Pressure body of a hydraulic door closer, screwed to a timber leaf. Origin: where the bore crosses the spindle, 21 mm off the leaf; x along the bore, z along the spindle.
- Piston: 31.96 mm, head face from x −62.6 to −28.5; 79 bar ahead of it.
- Springs behind it: 31 mm outside.
- End plug M34×1.5, seated at x −75; adjuster plug M35×1.5, at x 167.
- Spring seat: four 7.7 mm lugs on a 12.75 mm radius, sliding between x 140 and 156.
- Two bearing nuts M24×1, seated at z ±26, with 21.99 mm noses to be aligned within 0.05 mm.
- Two needle valves M6×0.5, parallel to the bore at z ±22, entering at x −75. Bore ports: x −50 and −17 above, −58.5 and −42 below, each drilled 2.4 mm from outside and shut there by a driven 2.5 mm ball.
- Four 5 mm countersunk screws into the leaf.
- A snap-on cover is held at both ends.
- Light enough to hold overhead; 50,000 a year.

The body must hold 79 bar, stay light and carry many features, at a volume that pays for a die. I die-cast it in aluminium A380, then bore, tap and paint it.

The barrel is 40 mm outside a 32 mm bore, so hoop stress is 7.9 × 32 / 8 = 32 MPa. Ribs along it carry the valves. At the end plug, an oval boss ties both ribs into the barrel, because only 1.55 mm is left between the plug's seal bore and the valve bores. That web needs a pressure test.

Threads won't align bearings within 0.05 mm, so a 22 mm register is bored through both cross bosses in one pass. The spring end opens to 32.1 mm, with four 8 mm round keyways for the lugs.

The upper valve's gallery is 4.2 mm across and 56.5 mm deep, 13.5 diameters, so a drill can reach. Screw bosses stand at x 26 and 146, and two cast pegs at each end hold the cover.

The model, in CadQuery:

```python
"""Housing."""

from math import radians, tan
import cadquery as cq

LEAD_IN, LEAD_ANGLE = 0.3, 60  # the cone that leads a seal into its bore
COVER_L = 260
COVER_T = 0.8
COVER_X = 46  # its middle, from the spindle
FOLD_R = 1.6
LIP_H, LIP_L, LIP_ANGLE = 2.7, 1.4, 45  # snap lips on the end walls; an end pulls off with 28 N
CATCH = 0.8
AXIS_Y = 21
BODY_L, BARREL_D, BORE_D, BORE_L, BORE_LEAD, SPRING_BORE_D = 242, 40, 32, 132, 0.35, 32.1
HEAD_END, SPRING_END = COVER_X - BODY_L / 2, COVER_X + BODY_L / 2
BOSS_D, BOSS_Z, SPOT_D = 32, 26, 40  # the spot face leaves room for a 27 mm socket
FOOT_T, FOOT_W, DRAFT, BLEND = 4, 38, 1.5, 0.8
PEG_D, PEG_CREST, PEG_RAMP, PEG_Y, PEG_Z = 5.4, 0.5, 25, 18, 15
FIX_X, FIX_Z, FIX_BOSS_D, FIX_FRONT = (26, 146), 21, 12, 15
FIX_D = 5.5
FIX_SINK_D = 10
HEAD, TAIL = 0, 1  # the pressure end, whose smaller plug leaves a web beside the valves, and the spring end
PLUG_M, PLUG_DRILL_D = (34, 35), (32.8, 33.6)  # the cores pass the piston's seal and the seat's lugs
PLUG_TAP_L = 10.8
PLUG_DRILL_L = 13.1
OVAL_W, OVAL_L = 34, 7  # the boss round the end plug and both valve glands
NUT_M, NUT_PITCH, NUT_TAP_L, NUT_DRILL_L = 24, 1, 8, 9.5  # four and a half turns, outside the pressure chamber
REGISTER_D = 22  # bored through both bosses in one pass: it centres the nuts' noses, and so keeps the bearings in line
GLAND_H = 1.2
GLAND_L = 2.1
KEYWAYS, KEYWAY_D, KEYWAY_R, KEYWAY_L = 4, 8, 12.75, 28  # round grooves, inside the thread's core, that keep the spring seat from turning
VALVE_Z, RIB_W = 22, 10
VALVE_M, VALVE_PITCH, VALVE_TAP_L = 6, 0.5, 14.8
VALVE_MOUTH_D, VALVE_MOUTH_L, SEAT_DEPTH, GUIDE_D, GUIDE_L = 6.5, 7, 28.5, 4.3, 5  # the needle seats on the guide's mouth
GALLERY_D, GALLERY_L = 4.2, 56.5  # the sweep's guide runs on to its outlet, within 14 diameters of the end face
PORTS = {1: (-50, -17), -1: (-42, -58.5)}  # side: x of the port that the piston passes, and of the one that stays open
PORT_D = 2.4
THROAT_D = 1.2
NUT_NECK_D = 22
NUT_SEAL_D = NUT_NECK_D + 2 * GLAND_H
DRILL_POINT = 118
PLUG_NECK_D = (32, 33)
PLUG_SEAL_D = [neck + 2 * GLAND_H for neck in PLUG_NECK_D]
LIP_TIP = (cq.Location((COVER_L / 2 - FOLD_R, -LIP_H, 0), (0, 0, 1), LIP_ANGLE)
           * cq.Location((FOLD_R - COVER_T, LIP_L, 0))).toTuple()[0]  # its inner edge
PEG_L = LIP_TIP[0] + CATCH - BODY_L / 2
POINT = 0.5 / tan(radians(DRILL_POINT / 2))  # a drill's point, in diameters
ENDS = [cq.Plane((HEAD_END, 0, 0), (0, 1, 0), (-1, 0, 0)), cq.Plane((SPRING_END, 0, 0), (0, 1, 0), (1, 0, 0))]
BOSSES = [cq.Plane((0, 0, side * BOSS_Z), (1, 0, 0), (0, 0, side)) for side in (1, -1)]
VALVES = [cq.Plane((HEAD_END, 0, side * VALVE_Z), (0, 1, 0), (-1, 0, 0)) for side in PORTS]
FIXINGS = [(x, side * FIX_Z) for x in FIX_X for side in (1, -1)]


def meeting_edges(body, *parts):
    """The edges of a body where its parts meet, which no part has alone."""
    old = cq.Compound.makeCompound([edge for part in parts for edge in part.edges().vals()])

    def is_new(edge):
        points = [edge.positionAt(t).toTuple() for t in (0.4, 0.6)]
        return any(cq.Vertex.makeVertex(*point).distance(old) > 0.01 for point in points)

    return body.edges().filter(is_new)


def drilling(z, d, depth):
    """A hole drilled from the head end, with the drill's point."""
    return (
        cq.Workplane("XY", origin=(HEAD_END, 0, z))
        .polyline([(0, 0), (depth + POINT * d, 0), (depth, d / 2), (0, d / 2)])
        .close()
        .revolve(360, (0, 0), (1, 0))
    )


def housing_outside():
    """The cast outside; the die parts at y = 0."""
    r, slope = FIX_BOSS_D / 2, tan(radians(DRAFT))
    # a door screw passes through each
    profile = (
        cq.Sketch()
        .polygon([(0, -FIX_FRONT), (r - FIX_FRONT * slope, -FIX_FRONT), (r, 0),
                  (r - AXIS_Y * slope, AXIS_Y), (0, AXIS_Y), (0, -FIX_FRONT)])
        .vertices(">X")
        .fillet(BARREL_D)
    )
    boss = cq.Workplane("XY").placeSketch(profile).revolve(360, (0, 0), (0, 1))

    # the cover's lip climbs its ramp and drops behind its crest
    crest = AXIS_Y - PEG_Y + LIP_TIP[1] - CATCH / tan(radians(LIP_ANGLE))
    ramps = (
        cq.Workplane("XZ")
        .polyline([(crest + PEG_L / tan(radians(LIP_ANGLE)), 0), (crest, PEG_L), (crest - PEG_CREST, PEG_L),
                   (crest - PEG_CREST - PEG_L / tan(radians(PEG_RAMP)), 0)])
        .close()
        .extrude(PEG_D, both=True)
    )
    peg = cq.Workplane(obj=cq.Solid.makeCone(PEG_D / 2 + PEG_L * slope, PEG_D / 2, PEG_L)).intersect(ramps)

    # as high as the ribs, and runs out into the barrel
    run_out = VALVE_Z + (RIB_W - BARREL_D) / 2 + BLEND
    head = cq.Workplane("YZ", origin=(HEAD_END, 0, 0))
    oval = (
        head.slot2D(2 * VALVE_Z + RIB_W, OVAL_W, 90)
        .extrude(OVAL_L + run_out)
        .faces(">X")
        .edges()
        .chamfer(run_out)
    )

    # barrel with the two valve ribs
    barrel = (
        head.circle(BARREL_D / 2)
        .extrude(-HEAD_END)
        .union(head.slot2D(2 * VALVE_Z + RIB_W, RIB_W, 90).extrude(-HEAD_END))
        .edges("|X")
        .filter(lambda e: BORE_D / 2 < abs(e.Center().z) < BARREL_D / 2)
        .fillet(BLEND)
        .union(head.circle(BARREL_D / 2).extrude(BODY_L))
    )
    cross = cq.Workplane("XY", origin=(0, 0, -BOSS_Z - FOOT_T)).circle(BOSS_D / 2).extrude(2 * (BOSS_Z + FOOT_T))
    body = meeting_edges(barrel.union(cross), barrel, cross).fillet(BLEND)

    fixings = (
        cq.Workplane("XY")
        .pushPoints([(x, 0, z) for x, z in FIXINGS])
        .eachpoint(lambda loc: boss.val().moved(loc), True)
    )
    body = meeting_edges(body.union(fixings), body, fixings).fillet(BLEND)
    body = body.union(oval)

    # feet
    feet = (
        cq.Workplane("ZX")
        .pushPoints([(0, HEAD_END), (0, SPRING_END)])
        .rect(FOOT_W, 2 * FOOT_T)
        .extrude(AXIS_Y, taper=DRAFT)
    )
    body = (
        meeting_edges(body.union(feet), body, feet)
        .filter(lambda e: HEAD_END + FOOT_T / 2 < e.Center().x < 0)
        .fillet(BLEND)
    )
    body = body.intersect(cq.Workplane("XY", origin=(COVER_X, 0, 0)).box(BODY_L, BODY_L, BODY_L))

    for plane in BOSSES:
        body = body.cut(cq.Workplane(plane).circle(SPOT_D / 2).extrude(RIB_W))
    for end in ENDS:
        pegs = (
            cq.Workplane(end)
            .pushPoints([(PEG_Y, PEG_Z), (PEG_Y, -PEG_Z)])
            .eachpoint(lambda loc: peg.val().moved(loc), True)
        )
        body = body.union(pegs)
    return body


housing = housing_outside()
for end in (HEAD, TAIL):
    housing = (
        housing.copyWorkplane(cq.Workplane(ENDS[end]))
        .cboreHole(PLUG_DRILL_D[end], PLUG_M[end], PLUG_TAP_L, PLUG_DRILL_L)
        .moveTo(0, 0)
        .cskHole(PLUG_SEAL_D[end], PLUG_SEAL_D[end] + 2 * LEAD_IN, LEAD_ANGLE, GLAND_L)
    )
housing = (
    housing.copyWorkplane(cq.Workplane(ENDS[HEAD]).workplane(offset=-PLUG_DRILL_L))
    .cskHole(BORE_D, BORE_D + 2 * BORE_LEAD, LEAD_ANGLE)
)
housing = (
    housing.copyWorkplane(cq.Workplane(ENDS[TAIL]))
    .hole(SPRING_BORE_D, BODY_L - BORE_L)
    .polarArray(KEYWAY_R, 180 / KEYWAYS, 360, KEYWAYS)
    .hole(KEYWAY_D, KEYWAY_L)
)
for plane in BOSSES:
    housing = (
        housing.copyWorkplane(cq.Workplane(plane))
        .hole(REGISTER_D)
        .moveTo(0, 0)
        .cboreHole(NUT_M - NUT_PITCH, NUT_M, NUT_TAP_L, NUT_DRILL_L)
        .moveTo(0, 0)
        .cskHole(NUT_SEAL_D, NUT_SEAL_D + 2 * LEAD_IN, LEAD_ANGLE, GLAND_L)
    )
for valve, (side, ports) in zip(VALVES, PORTS.items()):
    housing = (
        housing.copyWorkplane(cq.Workplane(valve))
        .cskHole(VALVE_MOUTH_D, VALVE_MOUTH_D + 2 * LEAD_IN, LEAD_ANGLE, VALVE_MOUTH_L)
        .moveTo(0, 0)
        .hole(VALVE_M, VALVE_TAP_L)
        .moveTo(0, 0)
        .hole(VALVE_M - VALVE_PITCH, SEAT_DEPTH)
        .cut(drilling(side * VALVE_Z, GUIDE_D, SEAT_DEPTH + GUIDE_L))
    )
    for x, d in zip(ports, (THROAT_D, PORT_D)):
        port = cq.Plane((x, 0, side * VALVE_Z), (1, 0, 0), (0, 0, side))
        housing = (
            housing.cut(cq.Workplane(port).circle(PORT_D / 2).extrude(RIB_W))
            .cut(cq.Workplane(port).circle(d / 2).extrude(-RIB_W))
        )
housing = housing.cut(drilling(VALVE_Z, GALLERY_D, GALLERY_L))  # the sweep's gallery
housing = (
    housing.copyWorkplane(cq.Workplane("XZ", origin=(0, -FIX_FRONT, 0)))
    .pushPoints(FIXINGS)
    .cskHole(FIX_D, FIX_SINK_D, 90)
)

result = housing
```
